Between a front axle and its plastic rim sits a small driver, and that is your part. It centres the rim and lets a mechanic hold the axle still, by holding the wheel, while tightening the nut. Volume: 4,000 a year.

From the shim it stands on, going outward:
- The axle is 4.98 mm across up to 5.5 mm, and thinner beyond.
- A steel pin, 2 mm thick and 10 mm long, crosses the axle at 1.25 mm.
- The rim's hub begins at 3.5 mm. Its hexagonal socket is 12.2 mm across flats, and the seat at its bottom is at 9 mm.

The nut is tightened to 0.6 N m and clamps with 750 N. None of that clamp may reach the pin. Used indoors; wheels are changed often.

The socket calls for a 12 mm hexagon and the clamp for a length of 9 mm, so I cut the part from aluminium hexagon bar. Only the ends, the bore and a slot need machining. The bore is reamed to 5 mm and slides on the axle.

The pin lies in a slot across the inboard end, 2.2 mm wide and 2.5 mm deep. The pin reaches to 2.25 mm, so 0.25 mm stays free under it and the clamp runs through the aluminium alone. The slot ends 1 mm short of the rim, which leaves the full hexagon inside the socket.

When the nut turns, 0.6 N m acts on the pin's two ends about 7.5 mm apart, or 80 N each. Aluminium takes that without marking much.

The hexagon's corners are bevelled by 0.6 mm at both ends, so it finds the socket easily.

CAD program (FreeCAD, mm):

```python
"""Wheel hex."""

import math
import FreeCAD as App
import Part
from FreeCAD import Vector

BREAK = 0.3
HEX_BEVEL = 0.6
WHEEL_AF = 12
BEARING_BORE = 5
WHEEL_HEX_L = 9
PIN_SLOT_W = 2.2
PIN_SLOT_DEPTH = 2.5


def hexagon(flats, length, bevel=BREAK):
    """Hexagon bar from z = 0, its corners bevelled at both ends."""
    corner = flats / math.sqrt(3)
    points = [
        Vector(corner * math.cos(math.radians(a)), corner * math.sin(math.radians(a)), 0)
        for a in range(0, 360, 60)
    ]
    bar = Part.Face(Part.makePolygon(points + [points[0]])).extrude(Vector(0, 0, length))
    edge = corner - bevel
    # 45 degree cones, turned so that their seams face a flat, not a corner
    for cone in (Part.makeCone(edge, edge + length, length), Part.makeCone(edge + length, edge, length)):
        bar = bar.common(cone.rotated(Vector(0, 0, 0), Vector(0, 0, 1), 30))
    return bar


hub = hexagon(WHEEL_AF, WHEEL_HEX_L, HEX_BEVEL)
r = BEARING_BORE / 2
hub = hub.cut(Part.makeCylinder(r, WHEEL_HEX_L))
hub = hub.cut(Part.makeCone(r + BREAK, r, BREAK))
hub = hub.cut(Part.makeBox(2 * WHEEL_AF, PIN_SLOT_W, PIN_SLOT_DEPTH, Vector(-WHEEL_AF, -PIN_SLOT_W / 2, 0)))

result = hub.removeSplitter()
Part.show(result)
```
